Each of the two hinges in a folding microscope binocular turns about the light beam, so its shaft must leave 16 mm clear; one also receives a lens barrel of 15.95 mm. From the arm's face inward there is a 22 mm counterbore 1.3 mm deep, then an M20 × 0.75 thread, ending at 5.5 mm where a glass pocket starts.

Outward, a 6.5 mm long hub with a 22 mm bore turns on the shaft between two 0.5 mm washers. Next come a 0.5 mm washer that must turn with the shaft, a spring 0.55 mm high when set, and a 3 mm nut, M22 × 0.5. A prism stands 12.5 mm from the face. The hinge takes 2.5 N m of bending from the user's hands. 800 a year.

I turn the shaft from brass, which runs quietly in the aluminium hub, and finish it in black nickel. The thread alone wouldn't centre it, so the 21.97 mm journal continues into the arm's counterbore as a pilot. The same diameter runs in the hub with 0.03 mm of play and carries the nut's thread at its end.

The shaft reaches 5.5 mm into the arm, level with the glass pocket, and 11.55 mm out, just enough for the full nut and about 1 mm short of the prism. A relief behind the inner thread lets it screw home. There the tube is thinnest, 18.8 mm outside and 16 inside: 2,500 N mm / 310 mm³ gives 8 MPa, very little for brass.

Two 3 mm keyways across the outer end first take the driver that screws the shaft in, then the tabs of the washer that turns with it.

The part in FreeCAD (millimetres):

```python
"""Hollow shaft. Piloted in the right arm and screwed home; the keyways take the driver, then the tab washer."""

import FreeCAD as App
import Part
from FreeCAD import Vector

THRUST = 0.5
SHAFT_D, SHAFT_THREAD, SHAFT_BORE, PILOT, SHAFT_RELIEF, SHAFT_IN, HINGE_LONG = 22, 20, 16, 1.3, 1.2, 5.5, 6.5
NUT = 3
TAB = 0.5
KEYWAY = 3
WAVE = 0.55
TAB_AT = 2 * THRUST + HINGE_LONG
SHAFT_RUN = TAB_AT + TAB + WAVE + NUT


def turned(*points):
    """A piece of revolution from (diameter, z) corners."""
    corners = [Vector(0, d / 2, z) for d, z in points]
    profile = Part.Face(Part.makePolygon(corners + corners[:1]))
    return profile.revolve(Vector(0, 0, 0), Vector(0, 0, 1), 360)


d, relief, thread = SHAFT_D - 0.03, SHAFT_THREAD - SHAFT_RELIEF, -PILOT - SHAFT_RELIEF
shaft = turned(
    (SHAFT_BORE, -SHAFT_IN),
    (relief, -SHAFT_IN),
    (SHAFT_THREAD, 0.5 - SHAFT_IN),
    (SHAFT_THREAD, thread),
    (relief, thread),
    (relief, -PILOT),
    (d, -PILOT),
    (d, SHAFT_RUN - 0.4),
    (d - 0.8, SHAFT_RUN),
    (SHAFT_BORE, SHAFT_RUN),
)
keyways = Part.makeBox(
    KEYWAY,
    2 * SHAFT_D,
    SHAFT_RUN - TAB_AT + 0.3,
    Vector(-KEYWAY / 2, -SHAFT_D, TAB_AT - 0.3),
)

result = shaft.cut(keyways)
Part.show(result)
```
